- Keeps a position switch at its place on a cylinder, and lets it be slid along and set again.
- Barrel: thin stainless tube, 17.2 mm across, smooth. It mustn't be dented or drilled.
- Switch: a flat-topped plastic case, 5 mm wide and 26.5 mm long, seated on the barrel. Its top is 14.9 mm from the barrel's axis.
- Screw: M3 x 5, head 5.6 mm across, driven from the switch's side. Nut: M3, 5.5 mm across flats, 1.5 mm high.
- A magnet inside the barrel works the switch, so the part must not disturb its field.
- It goes on over the barrel's end. Clean room; no rust, no sharp corners.
- 4,000 a year, two on each cylinder.

One strip can press the switch down and grip the barrel at once. It runs flat over the case, slopes down to the barrel, wraps round it and rises on the other side to a short ear under its own start. One screw draws the ear toward the flat end.

I use stainless 304: it doesn't rust and hardly affects the magnet. At 0.5 mm it is thin enough for the screw to draw it tight, and 8.5 mm of width spreads the grip over the thin wall. The blank is laser cut and then formed.

The gap between the ends is 1.2 mm, which is the room for tightening. The screw stands 5.5 mm beside the switch's middle, so the nut under the ear clears the 5 mm case by 0.25 mm. The ear ends 0.2 mm short of the case's side. The holes are 3.2 mm, and the ends have 1.5 mm corners, since fingers and leads pass them.

The model, in build123d:

```python
"""Switch band."""

import math
from build123d import *

BODY_D = 17.2
SWITCH_W = 5
SWITCH_H = 5.5
LID_T = 0.8
BAND_W = 8.5
BAND_T = 0.5
BAND_BEND_R = 0.5
BAND_CORNER_R = 1.5
BAND_HOLE_D = 3.2
BAND_SCREW_Y = -5.5
BAND_GAP = 1.2
BAND_EAR_Y = -2.7
BAND_TOP = BODY_D / 2 + SWITCH_H + LID_T
BAND_EAR_Z = BAND_TOP - BAND_GAP - BAND_T
BAND_CREASE = (SWITCH_W / 2, BAND_TOP - BAND_BEND_R)
BAND_SLOPE = math.degrees(math.atan2(*BAND_CREASE) + math.acos((BODY_D / 2 - BAND_BEND_R) / math.hypot(*BAND_CREASE)))
UP = (Align.CENTER, Align.CENTER, Align.MIN)

r, slope = BODY_D / 2, Vector(math.sin(math.radians(BAND_SLOPE)), math.cos(math.radians(BAND_SLOPE)))
with BuildPart() as band:
    with BuildSketch(Plane.YZ):
        with BuildLine():
            top = Line((-r - BAND_T, BAND_TOP), (BAND_CREASE[0], BAND_TOP))
            crease = JernArc(top @ 1, top % 1, BAND_BEND_R, -BAND_SLOPE)
            flank = Line(crease @ 1, slope * r)
            wrap = JernArc(flank @ 1, flank % 1, r, BAND_SLOPE - 270)
            rise = Line(wrap @ 1, (-r, BAND_EAR_Z - BAND_BEND_R))
            knee = JernArc(rise @ 1, rise % 1, BAND_BEND_R, -90)
            Line(knee @ 1, (BAND_EAR_Y, BAND_EAR_Z))
            offset(amount=BAND_T, side=Side.RIGHT)
        make_face()
    extrude(amount=BAND_W / 2, both=True)
    ends = band.edges().filter_by(Axis.Z).filter_by(lambda edge: abs(edge.length - BAND_T) < 1e-4)
    fillet(ends, BAND_CORNER_R)
    with Locations((0, BAND_SCREW_Y, BAND_EAR_Z)):
        Cylinder(BAND_HOLE_D / 2, BAND_GAP + 2 * BAND_T, align=UP, mode=Mode.SUBTRACT)

result = band.part
```
